Cabinet doors of 2 mm sheet steel hang on butt hinges, and the sheet alone is too thin to hold the screws. Design what takes them behind the sheet. Each hinge leaf is 6 mm thick and has two countersunk M4 x 12 screws, 26 mm apart on a vertical line, which pass through 4.5 mm holes in the sheet. The line lies 13.5 mm from the sheet's edge, and there is 35 mm of free depth behind. A door weighs about 6 kg. With someone leaning on its open edge, a leaf can be pulled off the sheet with 300 N. The back can't be reached with a spanner once the cabinet is closed. Each cabinet needs eight, so 1,600 a year.

Two millimetres of sheet give an M4 screw less than three turns of thread. A 4 mm plate of S235 gives 5.7 turns, and the 12 mm screw, after 6 mm of leaf and 2 mm of sheet, just fills it. At 300 N on two screws the thread is lightly loaded.

Loose nuts would need a hand behind the panel, so one plate carries both threads and is welded to the sheet before coating. S235 welds readily to sheet steel.

It measures 44 x 20 mm with 3 mm corners. The threads sit 26 mm apart on its middle line, which leaves 9 mm beyond each for the weld. Half its width is 10 mm, so it stops 3.5 mm short of the sheet's edge and stays out of sight. It is laser-cut, then drilled and tapped in a jig.

The part in OpenSCAD (millimetres):

```openscad
// Nut plate. Takes the screws of a hinge leaf behind the sheet

$fn = 96;

HINGE_SCREWS = [15, 13];
NUT_PLATE = [44, 20, 4];

length = NUT_PLATE[0];
width = NUT_PLATE[1];
thickness = NUT_PLATE[2];
corner = 3;
m = 4;  // tapped through
eps = 0.01;

// A prism with rounded upright edges.
module block(x, y, z, corner) {
    linear_extrude(z)
        offset(r = corner)
            square([x - 2 * corner, y - 2 * corner], center = true);
}

difference() {
    block(length, width, thickness, corner);

    for (way = [1, -1])
        translate([way * HINGE_SCREWS[1], 0, -eps])
            cylinder(d = m, h = thickness + 2 * eps);
}
```
